We need the front half of the round cover on a shop robot's base. Heights are from the floor, angles from straight ahead.

The chassis fills 260 mm radius. M4 threads wait at 272 mm radius, 33 high, at ±26° and ±68°; and at 224 mm radius, 395 high, facing 50° upward, at 0 and ±73°. A foam ring of 212 mm radius, 403 to 408 high, seals the top. The rear half meets it on the cross-wise middle plane, with a 2 mm gap; a strip bonded into each half laps it and carries a foam seal.

A laser scanner 205 mm ahead of centre looks round 220° at 165 high and needs 24 mm of clear height. Three floor sensors with 11 mm beams look out at 0 and ±55°, crossing the wall 230 high and dipping 45°. Their holders are bonded in behind the wall, and so are liners round the scanner's view, which shut hands and litter out of the base.

A bumper clips on the lower edge, 23 high. The whole base must stay under 600 mm across.

Expect trolley knocks, spills, swings of 20 K and electrics inside. 100 a year.

At 100 a year a large shell like this suits vacuum forming, here in 3 mm red flame-retardant ABS. The 3 mm is the formed wall: with its two ends, which are trimmed off, half a drum has about 2.6 times the area of the sheet it is drawn from, so the sheet starts at about 3 × 2.6 = 8 mm. Split on the middle plane, half a drum has no undercut when it is drawn off forwards, and it leaves the robot the same way.

The outside radius is 275 mm, which puts the inner face on the lower brackets. From 295 mm up the wall curves in on a 134 mm radius and closes on the foam ring at 407.

The scanner's slot is routed 30 mm high wherever the wall lies more than 105 mm ahead of centre. About 107 mm of wall is left at each end to join top and bottom.

A beam dipping 45° through 3 mm of wall needs 11/cos 45° + 3 = 19 mm, so the sensors get 20 mm holes.

Over 550 mm the plastic grows about 1 mm in 20 K, and forming scatters too. The seven M4 screws therefore have 6.5 mm holes and need flanged heads.

CAD program (FreeCAD, mm):

```python
"""Front drum. The floor is z = 0 and straight ahead is +y; angles are counted from +x, so straight ahead is 90."""

import math
import FreeCAD as App
import Part
from FreeCAD import Vector

DRUM_R, DRUM_LOW, DRUM_TOP = 275, 23, 407
SHOULDER_Z, SHOULDER_R = 295, 134
WALL = 3
SCAN_Z, SCAN_SLOT_H, SCAN_SLOT_Y = 165, 30, 105  # the scanner's slot in the front of the drum
LOOKOUT_ANGLES = (35, 90, 145)
LOOKOUT_Z = 230
LOOKOUT_HOLE = 20
DRUM_SEAM = 1
SKIRT_ANGLES = (22, 64, 116, 158)
SKIRT_SCREW_Z = 33
SHOULDER_ANGLES = (17, 90, 163)
SHOULDER_SCREW_Z = 398
DRUM_HOLE = 6.5


def drum_body(inset=0):
    """The drum as a solid, less the inset all round."""
    r, side = SHOULDER_R - inset, DRUM_R - inset
    angle = math.asin((DRUM_TOP - SHOULDER_Z) / r)

    def on_arc(a):
        return Vector(side - r + r * math.cos(a), 0, SHOULDER_Z + r * math.sin(a))

    start, rim = on_arc(0), on_arc(angle)
    lines = Part.makePolygon([rim, Vector(0, 0, DRUM_TOP), Vector(0, 0, DRUM_LOW), Vector(side, 0, DRUM_LOW), start])
    arc = Part.Arc(start, on_arc(angle / 2), rim).toShape()
    profile = Part.Face(Part.Wire(lines.Edges + [arc]))
    return profile.revolve(Vector(0, 0, 0), Vector(0, 0, 1), 360)


def hole(diameter, angle, r, z, rise=0):
    """A drill through the wall at the given angle, square to the surface; rise is its tilt up from level, in radians."""
    a = math.radians(angle)
    outward = Vector(math.cos(rise) * math.cos(a), math.cos(rise) * math.sin(a), math.sin(rise))
    at = Vector(r * math.cos(a), r * math.sin(a), z)
    return Part.makeCylinder(diameter / 2, 4 * WALL, at - outward * (2 * WALL), outward)


# The front half of the shell
front = Part.makeBox(4 * DRUM_R, 2 * DRUM_R, 2 * DRUM_TOP, Vector(-2 * DRUM_R, DRUM_SEAM, 0))
drum = drum_body().cut(drum_body(WALL)).common(front)

# Screw holes in the skirt and the shoulder
shoulder_rise = math.asin((SHOULDER_SCREW_Z - SHOULDER_Z) / SHOULDER_R)
shoulder_screw_r = DRUM_R - SHOULDER_R + SHOULDER_R * math.cos(shoulder_rise)
cuts = [hole(DRUM_HOLE, a, DRUM_R, SKIRT_SCREW_Z) for a in SKIRT_ANGLES]
cuts += [hole(DRUM_HOLE, a, shoulder_screw_r, SHOULDER_SCREW_Z, shoulder_rise) for a in SHOULDER_ANGLES]

# Scanner slot and lookouts
cuts.append(Part.makeBox(2 * DRUM_R, DRUM_R, SCAN_SLOT_H, Vector(-DRUM_R, SCAN_SLOT_Y, SCAN_Z - SCAN_SLOT_H / 2)))
cuts += [hole(LOOKOUT_HOLE, a, DRUM_R, LOOKOUT_Z) for a in LOOKOUT_ANGLES]

result = drum.cut(cuts)
Part.show(result)
```
